At the infeed end of a roller conveyor, people can reach between the side rails and into the open end of the chain guard. Close both. Dimensions are from the conveyor's centre line and the floor.

- The side rails are 1,340 mm apart over their outer faces and stand from 585 to 840 mm high.
- Each rail's end has two M8 threads, 645 mm from the centre line, at 615 and 810 mm.
- On one side a folded chain guard stands on the rail. Its end reaches from 576 to 671 mm out and up to 947 mm.
- Boards pass over at 950 mm and must not catch.
- No load but a knock or a lean.
- Sixty a year; dusty hall.

One flat sheet can shut both openings, so there is no separate lid for the chain guard. I cut it from 3 mm DC01 by laser. That thickness is stiff enough across the gap between the rails without folded edges, and it leaves no bending to do. It is powder coated.

The main field is 1,340 x 255 mm, the same as the rails' ends. On the chain side an ear rises another 107 mm, to 947 mm. That is level with the guard and 3 mm below the boards. The ear starts 574 mm from the centre line, so it overlaps the guard's inner wall by 2 mm and leaves no slot for a finger.

Four 9 mm holes take M8 screws into the rails' ends. All corners are rounded to 3 mm, since people walk past this end.

The part in CadQuery (millimetres):

```python
"""End panel."""

import cadquery as cq

CONVEYOR_W = 1340
SIDE_Z = 585
SIDE_H = 255
SIDE_PORTS = (30, 225)
SIDE_PORT_IN = 25
GUARD_TOP = 947
GUARD_Y = 576
GUARD_GAP = 2
PANEL_T = 3
CLEARANCE = {4: 4.5, 5: 5.5, 6: 6.6, 8: 9, 10: 11, 12: 13.5, 16: 17.5}


def pair(spread, middle=0):
    return [middle - spread / 2, middle + spread / 2]


PANEL_HOLES = [(x, h - SIDE_H / 2) for x in pair(CONVEYOR_W - 2 * SIDE_PORT_IN) for h in SIDE_PORTS]


def end_panel():
    """Its ear shuts the end of the chain case. The origin lies on the conveyor's centre line, 712.5 mm over the floor, and y is up."""
    w, h, ear = CONVEYOR_W / 2, SIDE_H / 2, GUARD_TOP - SIDE_Z - SIDE_H / 2
    return (
        cq.Workplane("XY")
        .polyline([(-w, -h), (w, -h), (w, ear), (GUARD_Y - GUARD_GAP, ear), (GUARD_Y - GUARD_GAP, h), (-w, h)])
        .close()
        .extrude(PANEL_T)
        .edges("|Z")
        .fillet(PANEL_T)
        .faces(">Z")
        .workplane(origin=(0, 0, PANEL_T))
        .pushPoints(PANEL_HOLES)
        .hole(CLEARANCE[8])
    )


result = end_panel()
```
